The yoke closes the magnetic circuit of a relay and is the frame for its coil, armature, spring and a plastic wall in front.

Datum: x from the base's seat; z from the face on which the coil stands; y from the middle.

- Base: T-shaped seat for a foot 6 wide with an 8 x 2.4 head, top at z = 7.0; M2 screw at z = 4.1, reaching 2.3 past the seat.
- Core: 3 mm spigot at x = 13, riveted below.
- Bobbin: blocks on both sides, 11.2 apart.
- Armature: rocks on an edge at x = 23, z = 13.6. It is 1.2 thick, with a neck 7.8 wide between notches 1.7 long.
- Spring: 2.4 inside diameter hook at x = 26, pulling up 3.1 N from z = 3.4; must be adjustable.
- Wall: 1.45 pilots at y ±3, z = 10.6; clips 11 apart take 1.65 of thickness.
- Live blades, at most 2.8 wide and 0.5 thick, at y ±6.6, z = 3.0, up to x = 3.7: keep 1.5 clear.
- Room below z = 0: 2.1, including a 0.5 rivet head.

Quantity: 100,000 a year.

One strip of 1.5 DC01 steel does all these jobs. It is stamped, bent to a U, annealed for low magnetic remanence and nickel plated.

The strip is 11 wide at coil and upright, but 6 at the foot, because full width would run into the live blades. The foot ends in the 8 x 2.4 head that locates it in the base. A collar drawn 0.8 high gives the M2 thread 2.3 of length, which plain 1.5 sheet would not.

At the upright's top, two ears 1.5 wide and 1.2 high leave an 8 mm gap for the armature's neck. The edge between them is the pivot.

The spring's tab is lanced from the upright and bent out, so it needs no extra piece and can be bent again to trim the force. It is 2.6 wide, with a 1.5 neck for the hook. At its root the stress is 3.1 x 3 / (2.6 x 1.5² / 6) = 9.5 MPa, so it keeps its setting.

Two 1.5 holes take the pilots.

The part in FreeCAD (millimetres):

```python
"""Yoke.

Drawn from the core's axis and the strip's underside: x = 0 here is the brief's x = 13, and z = 0 its z = -1.5.
SEAT_X, CORE_X and PIVOT_X are 3 more than the brief's x; SCREW_Z, YOKE_Z, FOOT_TOP, POLE_Z, HOOK_Z and the
heights in PILOTS are 3.4 more than its z.
"""

import math

import FreeCAD as App
import Part
from FreeCAD import Vector

SEAT_X = 3
SCREW_Z = 7.5
SCREW_D = 2
IRON, IRON_W, BEND_R, YOKE_Z = 1.5, 11, 0.8, 1.9
FOOT_W, FOOT_TOP, FOOT_COLLAR, EAR_W, EAR_H = 6, 10.4, 0.8, 1.5, 1.2
TENON_W, TENON_H = 8, 2.4  # the foot's T-head, pressed into the base, keeps the contacts' setting
PILOTS, PILOT_D = [(-3, 14), (3, 14)], 1.5  # locate the plastic wall on the upright
PIVOT_X = 26
POLE_Z = 17
CORE_X = 16
SPIGOT_D = 3
SPRING_ARM = 3
HOOK_Z, HOOK_W, HOOK_NECK, HOOK_END = 6.8, 2.6, 1.5, 1.5


def notched(at, width, neck):
    """Half the outline of a tongue's end, with a neck for the spring's hook."""
    return [(at - 0.8, width / 2), (at - 0.3, neck / 2), (at + 0.3, neck / 2), (at + 0.8, width / 2),
            (at + HOOK_END, width / 2)]


YOKE_TAPER, TAPER_R = [(-8, FOOT_W / 2), (-4, IRON_W / 2)], 1
BEND_K = 0.38
BEND_L = math.radians(90) * (BEND_R + BEND_K * IRON)
LANCE = [(0, HOOK_W / 2), *notched(BEND_L + SPRING_ARM - BEND_R, HOOK_W, HOOK_NECK)]


def outline(half):
    """A stamping's symmetric face."""
    points = [Vector(x, -y, 0) for x, y in half] + [Vector(x, y, 0) for x, y in reversed(half)]
    return Part.Face(Part.makePolygon(points + points[:1]))


foot, back, top, hook = SEAT_X - CORE_X, PIVOT_X - CORE_X, POLE_Z - YOKE_Z, HOOK_Z - YOKE_Z

# narrow at the foot, to clear the supply blades
yoke = outline([(foot, FOOT_W / 2), *YOKE_TAPER, (back, IRON_W / 2)]).extrude(Vector(0, 0, top + EAR_H))
yoke = yoke.makeFillet(TAPER_R, [e for e in yoke.Edges
                                 if any(abs(e.CenterOfMass.x - x) < 0.01 for x, _ in YOKE_TAPER)])
yoke = yoke.makeFillet(BEND_R + IRON, [e for e in yoke.Edges if e.CenterOfMass.z < 0.01
                                       and min(abs(e.CenterOfMass.x - foot), abs(e.CenterOfMass.x - back)) < 0.01])

inside = Part.makeBox(back - foot - 2 * IRON, 2 * IRON_W, 2 * top, Vector(foot + IRON, -IRON_W, IRON))
inside = inside.makeFillet(BEND_R, [e for e in inside.Edges
                                    if e.CenterOfMass.z < IRON + 0.01 and abs(e.CenterOfMass.y) < 0.01])
yoke = yoke.cut(inside)
yoke = yoke.cut(Part.makeBox(-foot, IRON_W, 2 * top, Vector(foot, -IRON_W / 2, FOOT_TOP - YOKE_Z)))

# pivot edge between two ears
ear_gap = IRON_W - 2 * EAR_W
yoke = yoke.cut(Part.makeBox(3 * IRON, ear_gap, EAR_H, Vector(back - 1.5 * IRON, -ear_gap / 2, top)))

tenon = Part.makeBox(IRON, TENON_W, TENON_H, Vector(foot, -TENON_W / 2, FOOT_TOP - YOKE_Z - TENON_H))
yoke = yoke.fuse(tenon).removeSplitter()

# spring tab, lanced from the upright, and pilot holes
lance = outline(LANCE).extrude(Vector(0, 0, IRON))
lance.Placement = App.Placement(Vector(back, 0, hook - BEND_R), App.Rotation(Vector(0, 1, 0), -90))
yoke = yoke.cut(lance)
for y, z in PILOTS:
    yoke = yoke.cut(Part.makeCylinder(PILOT_D / 2, IRON, Vector(back - IRON, y, z - YOKE_Z), Vector(1, 0, 0)))

bend = Part.makePlane(IRON, HOOK_W, Vector(back - IRON, -HOOK_W / 2, hook - BEND_R))
bend = bend.revolve(Vector(back + BEND_R, 0, hook - BEND_R), Vector(0, 1, 0), 90)
tab = outline([(BEND_R, HOOK_W / 2), *notched(SPRING_ARM, HOOK_W, HOOK_NECK)]).extrude(Vector(0, 0, IRON))
tab.translate(Vector(back, 0, hook))
yoke = yoke.fuse(bend).fuse(tab).removeSplitter()

yoke = yoke.cut(Part.makeCylinder(SPIGOT_D / 2, IRON))

# drawn collar, tapped M2
screw = Vector(foot, 0, SCREW_Z - YOKE_Z)
yoke = yoke.fuse(Part.makeCylinder((SCREW_D + IRON) / 2, IRON + FOOT_COLLAR, screw, Vector(1, 0, 0)))
yoke = yoke.cut(Part.makeCylinder(SCREW_D / 2, IRON + FOOT_COLLAR, screw, Vector(1, 0, 0)))

result = yoke.removeSplitter()
Part.show(result)
```
